A switch box is pushed onto a busway duct. Design the piece on the box's back that leads its lower side under the duct and then holds it there.

Take z = 0 at the box's back, positive towards the duct, and y = 0 at the lower flange's edge. The flange fills z 4 to 10.5, its front edge rounded to 2 mm, and behind it there is 10 mm free above its edge. The duct's face is 4 mm from the box, so whatever lies between them must be thinner. The power contacts reach z 42 and the earth blade z 49, and all must already be lined up when they enter; allow about 0.25 mm of play under the flange. There is 80 mm of free depth beside the duct.

An M6 x 10 screw, run in from below at z 14, locks behind the flange. The worst pull on it, away from the duct, is 240 N. The box's back is 1.5 mm steel.

The power contacts reach 42 mm and the earth blade 49 mm, so the leg goes to 73 mm and meets the duct well before them. Its last 10 mm flares 15 degrees outward to find the flange.

It is one strip of 2.5 mm S355, 38 mm wide, laser-cut and folded. The 25 mm foot lies in the 4 mm gap between box and duct with 1.5 mm to spare, and is spot welded. The fold's inside radius, 3.75 mm, clears the flange's rounded front edge.

The M6 hole is tapped straight into the leg at z 14, so the screw passes 0.5 mm behind the flange and reaches 7.5 mm inside the leg. The 240 N acts about 5.1 mm from the leg's middle. Across the hole 32 mm of width remains, so bending is 240 x 5.1 / 33 = 37 MPa, low for S355.

Two slits 38 x 2.5, a 6 mm slot and a 4 mm hole are cut further down the leg.

The part in build123d (millimetres):

```python
"""Guide. z = 0 is the box's back, but z is negative towards the duct; y = 0 is the leg's inner face, 0.25 below the flange's edge."""

from math import cos, radians, sin
from build123d import *

BRACKET = 2.5
HOOK_BEND = 2 * BRACKET
FOOT = 25
GUIDE_W = 38
CLAMP_Z = -14
CLAMP_D = 6


def polar(r, angle):
    return Vector(r * cos(radians(angle)), r * sin(radians(angle)))


def walk(start, *legs):
    """Corners of a path, from each leg's length and heading."""
    points = [Vector(start)]
    for leg in legs:
        points.append(points[-1] + polar(*leg))
    return points


def bent(points, t, radius=None):
    """Section of a bent strip, from the corners and radii of its middle line."""
    with BuildSketch() as section:
        with BuildLine():
            FilletPolyline(*points, radius=radius or 1.5 * t)
        trace(line_width=t)
    return section.sketch


def arm(start, end, width):
    with BuildSketch() as area:
        SlotCenterPoint((Vector(start) + Vector(end)) / 2, end, width)
    return area.sketch


m = BRACKET / 2
with BuildPart() as guide:
    with BuildSketch(Plane.YZ):
        add(bent(walk((FOOT, -m), (FOOT + m, 180), (62, -90), (10, -105)), BRACKET, HOOK_BEND))
    extrude(amount=GUIDE_W / 2, both=True)
    with BuildSketch(Plane.XZ):
        with Locations((0, -36)):
            with GridLocations(24, 0, 2, 1):
                SlotOverall(38, BRACKET, rotation=90)
        add(arm((-10, -45), (-10, -52), 6))
        with Locations((0, -47)):
            Circle(2)
        with Locations((0, CLAMP_Z)):
            Circle(CLAMP_D / 2)  # M6
    extrude(amount=BRACKET, mode=Mode.SUBTRACT)

result = guide.part
```
